This cap joins the shaft, magnet ring and propeller of a drone motor that turns at 7,500 rpm and 1.4 N m. Heights run from the magnet ring's upper face. The steel ring is 49.6 mm outside and 45.6 mm inside. In it stand 14 magnets, each covering 21° and 1.5 mm thick, with their tops at -3 mm; they must be evenly spaced. The still stator is 42 mm across up to -3.5 mm, and its coils, within a radius of 20 mm, rise to 0. The shaft has a 6.53 mm seat above a 9.8 mm collar, whose top is at +1.5 mm. The propeller's nylon hub, 23 mm across, is clamped at +7.5 mm by a nut on the shaft and must not slip. The coils need cooling air from above. Yearly need: 4,000.

Everything here has to run true about one axis, so I turn the cap from 6061-T6 bar and cut the ring's spigot and the shaft's bore in one chucking. The bore is 6.5 mm, a 0.03 mm press on the shaft. The spigot is 45.68 mm, a 0.08 mm press in the ring, and 3 mm high.

Below the spigot, a comb of fourteen teeth 2.5 mm high spaces the magnets while their glue sets. Its 42.6 mm bore clears the stator by 0.3 mm all round, and the web's underside runs 1.5 mm above the coils.

Four spokes 3.2 mm wide leave the rest open to air. Thrust goes from the hub straight into the shaft, so the spokes carry little but torque: about 26 MPa at their roots at 1.4 N m. The propeller's seat is 19 mm across, with six milled grooves 0.3 mm deep running right across it, which bite into the nylon under the nut's clamp.

The model, in build123d:

```python
"""Bell cap. z runs upward from the motor's mounting face; the magnet ring's upper face, the brief's zero, is at z = 30."""

import math
from build123d import *

BELL_D = 49.6
RING_WALL = 2  # it carries the magnets' flux under 1.7 T
RING_BORE = BELL_D - 2 * RING_WALL
RING_Z, RING_H = 9, 21
MAGNETS = 14
MAGNET_ARC = 21
LEAD_IN = 0.3
CAP_Z = RING_Z + RING_H  # where the cap's rim meets the flux ring
SPIGOT_H, SPIGOT_BORE, SPIGOT_PRESS = 3, 42.6, 0.08
COMB_H, COMB_D, NOTCH_PLAY = 2.5, RING_BORE - 0.1, 0.3  # teeth under the spigot space the magnets; their play is in degrees
MAGNET_TOP = CAP_Z - SPIGOT_H
WEB_Z, RIM_Z, RIM_D, RIM_LAND = 31.5, 34, 44, 0.8
SEAT_Z, SEAT_D, SEAT_H = 37.5, 19, 2
SPOKES, SPOKE_W, VENT_D, VENT_CORNER = 4, 3.2, (21, 42), 2
SERRATIONS, SERRATION_DEPTH = 6, 0.3  # grooves across the propeller's seat
CAP_BORE = 6.5


def turned(profile):
    """A solid of revolution about z through points (radius, z)."""
    with BuildPart() as part:
        with BuildSketch(Plane.XZ):
            Polygon(*profile, align=None)
        revolve(axis=Axis.Z)
    return part.part


def vent_outlines():
    with BuildSketch() as vents:
        Circle(VENT_D[1] / 2)
        Circle(VENT_D[0] / 2, mode=Mode.SUBTRACT)
        with PolarLocations(VENT_D[1] / 4, SPOKES):
            Rectangle(VENT_D[1] / 2 + 2, SPOKE_W, mode=Mode.SUBTRACT)
        fillet(vents.vertices(), VENT_CORNER)
    return vents.sketch


bore, spigot, comb, low, c = CAP_BORE / 2, (RING_BORE + SPIGOT_PRESS) / 2, COMB_D / 2, MAGNET_TOP - COMB_H, LEAD_IN
blank = turned([
    (bore, WEB_Z + c), (bore + c, WEB_Z), (SPIGOT_BORE / 2, WEB_Z), (SPIGOT_BORE / 2, low),
    (comb - c, low), (comb, low + c), (comb, MAGNET_TOP), (spigot, MAGNET_TOP + c), (spigot, CAP_Z),
    (BELL_D / 2, CAP_Z), (BELL_D / 2, CAP_Z + RIM_LAND), (RIM_D / 2, RIM_Z), (SEAT_D / 2, SEAT_Z - SEAT_H), (SEAT_D / 2, SEAT_Z), (bore, SEAT_Z),
])
vents = vent_outlines()
with BuildPart() as notch:
    with BuildSketch(Plane.XZ), Locations((SPIGOT_BORE / 2, MAGNET_TOP)):
        Rectangle(BELL_D - SPIGOT_BORE, COMB_H + 1, align=(Align.CENTER, Align.MAX))
    revolve(axis=Axis.Z, revolution_arc=MAGNET_ARC + NOTCH_PLAY)
with BuildPart() as cap:
    add(blank)
    with PolarLocations(0, MAGNETS, -NOTCH_PLAY / 2):
        add(notch.part, mode=Mode.SUBTRACT)
    extrude(vents, amount=SEAT_Z, mode=Mode.SUBTRACT)
    with PolarLocations(0, SERRATIONS, 0, 180), Locations((0, 0, SEAT_Z)):
        Box(SEAT_D + 2, SERRATION_DEPTH * math.sqrt(2), SERRATION_DEPTH * math.sqrt(2), rotation=(45, 0, 0), mode=Mode.SUBTRACT)

result = cap.part
```
